- Carries a handle tube and the length adjuster of a toggle link in a hand-held flange shrinker.
- Datum: x along the tube, y across. The adjuster's axis u starts at (1, 13.5) and slants 34° toward −y.
- Jaw arm's tail: 10 mm thick, 9.5 mm radius, on a 10 mm bolt at (0, −13) with a 20 mm shoulder.
- Sleeve: M14 × 1.5, with a hexagon from u 18.5 to 27.5 and an 11.2 mm groove from u 51.5 to 60. It must travel 2 mm each way and no further.
- Sliding shoe: 19.6 mm wide, u 8.5 to 18.5, its sole 12.45 mm off u on the tail's side; it needs backing.
- A 12 mm radius knuckle turns about u 0.
- Tube: 22 mm outside, bored 16.5 × 44 mm, from x 85.
- A stop stud meets y 12 near x 65.
- Loads: 15 kN at the bolt, about 11 kN on the shoe and 10 kN along u, rarely half more; 250 N at x 436.
- 1,000 a year.

The thrust arrives at a slant, so I split it between two features. A slideway parallel to u, 12.5 mm off it, backs the shoe. A boss from u 29.5 to 63.5, tapped M14 × 1.5, takes the push along the sleeve. The slideway also clears the turning knuckle by 0.5 mm, and paint is kept off it.

The boss's inner face does a second job: it stands 2 mm from the hexagon and ends the travel that way. For the other way, an M4 screw enters the groove at u 56, where its 4 mm tip leaves exactly 2 mm.

The arm's tail runs in a 10.5 mm slot cut by a 100 mm disc. The fork is 19.6 mm thick, just under the bolt's shoulder. The boss is thicker, 24.6 mm, which leaves 5.3 mm of wall over the thread. A 16.4 mm spigot, 42 mm long and hollowed, takes the bonded tube.

I use 42CrMo4 at 30 HRC, which can still be slotted and tapped: laser-cut, milled, turned at the spigot and powder coated.

The model, in CadQuery:

```python
"""Adjuster head."""

from math import asin, atan2, cos, hypot, radians, sin, tan
import cadquery as cq

BORE = 10
SLOT = 10.5  # room for the arm's coated tail between the fork's cheeks
SKIM = 0.2  # faced off each side of the rolled plate, so that no side play depends on its thickness
HEAD_W = 24
TAIL_SHOULDER, PAD_PLATE = 20, 25  # the bolt's shoulder, longer than the coated fork is thick, and the rolled plate
HEAD_T, PAD_T = TAIL_SHOULDER - 2 * SKIM, PAD_PLATE - 2 * SKIM
COLLAR_X, TUBE_X, CONE = 72, 85, 35
SPIGOT_D, SPIGOT_L, SPIGOT_R = 16.4, 42, 0.8
HOLLOW_D, HOLLOW_L = 11, 35  # lightens the spigot
FORK_R, DISC_D = 11, 100  # the slot's floor is an arc
COLLAR = [(TUBE_X, -HEAD_W / 2, 0), (TUBE_X, HEAD_W / 2, 0)]
ADJUSTER_TAIL, EYE, SLANT = (0, -13), (1, 13.5), 34
BOSS = cq.Location((*EYE, 0), (0, 0, -SLANT))  # x runs from the eye along the adjuster
BOSS_IN, BOSS_OUT, BOSS_W = 29.5, 63.5, 21
WAY, WAY_X, WAY_R = 12.5, 7.5, 2  # the slideway that backs the eye rod's shoe, left bare of paint
LIMIT_X = 56
LIMIT_D = 4
LIMIT_SPOT = 8
LIMIT_SEAT = 11.8
ADJUSTER_DISC = (-37, -21)


def on_boss(x, y):
    return (BOSS * cq.Location((x, y, 0))).toTuple()[0][:2]


def beside_boss(x, y):
    """The point x along the adjuster that lies y off the tube's axis."""
    return EYE[0] + (x - (EYE[1] - y) * sin(radians(SLANT))) / cos(radians(SLANT)), y


ADJUSTER = COLLAR + [(*beside_boss(BOSS_IN + 16, HEAD_W / 2 - 16), 16), (*on_boss(BOSS_IN - WAY_R, WAY_R - WAY), -WAY_R),
                     (*on_boss(WAY_X, -WAY - WAY_R), WAY_R), (*ADJUSTER_TAIL, FORK_R), (15, -20, 10), (35, -37.5, -8),
                     (*on_boss(BOSS_OUT - 5, -8.5), 5), (*beside_boss(BOSS_OUT + 8, -HEAD_W / 2 - 8), -8)]
SLEEVE_D = 14
END_CHAMFER = 1
TUBE_D = 22


def outline(arcs):
    """The closed wire around arcs (x, y, radius) and their tangents, anticlockwise."""
    runs = []
    for (x0, y0, r0), (x1, y1, r1) in zip(arcs, arcs[1:] + arcs[:1]):
        way = atan2(y1 - y0, x1 - x0) + asin((r0 - r1) / hypot(x1 - x0, y1 - y0))
        out_x, out_y = sin(way), -cos(way)
        runs.append(((x0 + out_x * r0, y0 + out_y * r0), (x1 + out_x * r1, y1 + out_y * r1)))
    rim = cq.Workplane("XY").moveTo(*runs[0][0])
    for (_, b), (c, _) in zip(runs, runs[1:] + runs[:1]):
        rim = rim.lineTo(*b)
        if hypot(c[0] - b[0], c[1] - b[1]) > 1e-6:
            rim = rim.tangentArcPoint(c, relative=False)
    return rim.close()


def lathe(profile):
    """Corners (x, radius) revolved about x."""
    return cq.Workplane("XY").polyline(profile).close().revolve(360, (0, 0, 0), (1, 0, 0))


# raised pads
pad_area = (
    cq.Workplane(cq.Plane(BOSS))
    .rect(2 * COLLAR_X, BOSS_W)
    .extrude(PAD_T, both=True)
    .union(
        cq.Workplane("XY")
        .box(TUBE_X, 2 * HEAD_W, 2 * PAD_T, centered=(False, True, True))
        .translate((COLLAR_X, 0, 0))
    )
)
pads = outline(ADJUSTER).extrude(PAD_T / 2, both=True).intersect(pad_area)
head = outline(ADJUSTER).extrude(HEAD_T / 2, both=True).union(pads)

# the fork's slot and bore
head = head.cut(cq.Workplane("XY").center(*ADJUSTER_DISC).circle(DISC_D / 2).extrude(SLOT / 2, both=True))
head = head.cut(cq.Workplane("XY").center(*ADJUSTER_TAIL).circle(BORE / 2).extrude(PAD_T, both=True))

# the collar's cone and the spigot
head = head.cut(lathe([
    (TUBE_X, TUBE_D / 2),
    (TUBE_X - 10, TUBE_D / 2 + 10 * tan(radians(CONE))),
    (TUBE_X, TUBE_D),
]))
head = head.union(cq.Workplane("YZ", origin=(TUBE_X, 0, 0)).circle(SPIGOT_D / 2).extrude(SPIGOT_L))
head = (
    head.edges("%CIRCLE")
    .filter(lambda e: abs(2 * e.radius() - SPIGOT_D) < 0.01 and e.Center().x < TUBE_X + 1)
    .fillet(SPIGOT_R)
)
head = head.faces(">X").edges().chamfer(END_CHAMFER)

# a blind hole with the drill's point
end = TUBE_X + SPIGOT_L
head = head.cut(lathe([
    (end, 0),
    (end - HOLLOW_L - HOLLOW_D / 2 / tan(radians(70)), 0),
    (end - HOLLOW_L, HOLLOW_D / 2),
    (end, HOLLOW_D / 2),
]))

# the adjuster's sleeve and its limit screw
head = head.cut(
    cq.Workplane(cq.Plane(BOSS * cq.Plane.named("YZ").location)).circle(SLEEVE_D / 2).extrude(COLLAR_X)
)
limit = cq.Plane(BOSS * cq.Location((LIMIT_X, 0, -LIMIT_SEAT)))
head = head.cut(cq.Workplane(limit).circle(LIMIT_SPOT / 2).extrude(-PAD_T))
head = head.cut(cq.Workplane(limit).circle(LIMIT_D / 2).extrude(LIMIT_SEAT))

result = head
```
